The spring can that balances a robot's arm swings between two cast cheeks, on one of these pins at each side. Measured outward from the can's middle, a bronze bush of 40 mm bore fills a blind seat in the can from 131 to 151 mm, where the can's boss ends. The cheek begins at about 158 mm, has a 50 mm bore, and ends at 185 mm in a machined flat 96 mm across, with four M6 threads on a 72 mm circle. The springs load each pin with up to 12 kN across its axis while the can swings 20° either way. The pin must also keep the can from wandering sideways and let the bush be greased from outside. The hall is wet. At two a robot, 4,000 are needed a year.

One turned piece of C45 does the three jobs: carry, locate and grease. Its journal is 39.96 mm, induction hardened and ground. It bears on 19 mm of the bush, so the pressure is 12,000 / (40 × 19) = 16 MPa.

Behind it the shank grows to 49.96 mm to fill the cheek's bore. The step stands 0.3 mm off the can's boss and so limits the side play. At that step the load's lever is 9.8 mm, and bending is about 19 MPa.

A head of 92 × 10 mm lies on the cheek's flat. Four counterbored M6 screws hold it, with their heads sunk.

An 8.5 mm bore runs right through, with an M10 thread for a grease nipple. The pin ends 1 mm short of the seat's floor, and from that gap the grease works outward along the journal.

The model, in OpenSCAD:

```openscad
// Trunnion pin. z = 0 is the cheek's flat, 185 mm from the can's middle, and z points outward.

$fn = 192;
eps = 0.01;

LEAD_IN = 0.5;
PLAY = 0.04;

M6_CLEAR = 6.6;
M6_SINK = 11;
M10 = 10;
M10_TAP_DRILL = 8.5;

TRUNNION_SEAT = 185;
PIN_D = 40;
PIN_SHOULDER_D = 50;
PIN_HEAD_D = 92;
PIN_HEAD = 10;
PIN_BOLT_CIRCLE = 72;
PIN_BOLT_GRIP = 3.5;
PORT_THREAD = 12;
CAN_BOSS = 151;
TRUNNION_BUSH = 20;

start = CAN_BOSS - TRUNNION_BUSH + 1 - TRUNNION_SEAT;
shoulder = CAN_BOSS + 0.3 - TRUNNION_SEAT;

// The turned pin, with a lead-in on each edge that stands out.
module turned_pin() {
    pin_r = (PIN_D - PLAY) / 2;
    shoulder_r = (PIN_SHOULDER_D - PLAY) / 2;
    head_r = PIN_HEAD_D / 2;

    rotate_extrude()
        polygon([
            [0, start],
            [pin_r - LEAD_IN, start],
            [pin_r, start + LEAD_IN],
            [pin_r, shoulder],
            [shoulder_r - LEAD_IN, shoulder],
            [shoulder_r, shoulder + LEAD_IN],
            [shoulder_r, 0],
            [head_r - LEAD_IN, 0],
            [head_r, LEAD_IN],
            [head_r, PIN_HEAD - LEAD_IN],
            [head_r - LEAD_IN, PIN_HEAD],
            [0, PIN_HEAD]
        ]);
}

// Clearance for an M6 ISO 4762 screw, its head sunk from the top.
module bolt_hole() {
    translate([0, 0, -1])
        cylinder(d = M6_CLEAR, h = PIN_HEAD + 1);
    translate([0, 0, PIN_BOLT_GRIP])
        cylinder(d = M6_SINK, h = PIN_HEAD - PIN_BOLT_GRIP + eps);
}

// Drilled right through, with an M10 thread at the head.
module port() {
    translate([0, 0, start - 1])
        cylinder(d = M10_TAP_DRILL, h = PIN_HEAD - start + 1);
    translate([0, 0, PIN_HEAD - PORT_THREAD])
        cylinder(d = M10, h = PORT_THREAD + eps);
}

difference() {
    turned_pin();
    for (angle = [45 : 90 : 315])
        rotate([0, 0, angle])
            translate([PIN_BOLT_CIRCLE / 2, 0, 0])
                bolt_hole();
    port();
}
```
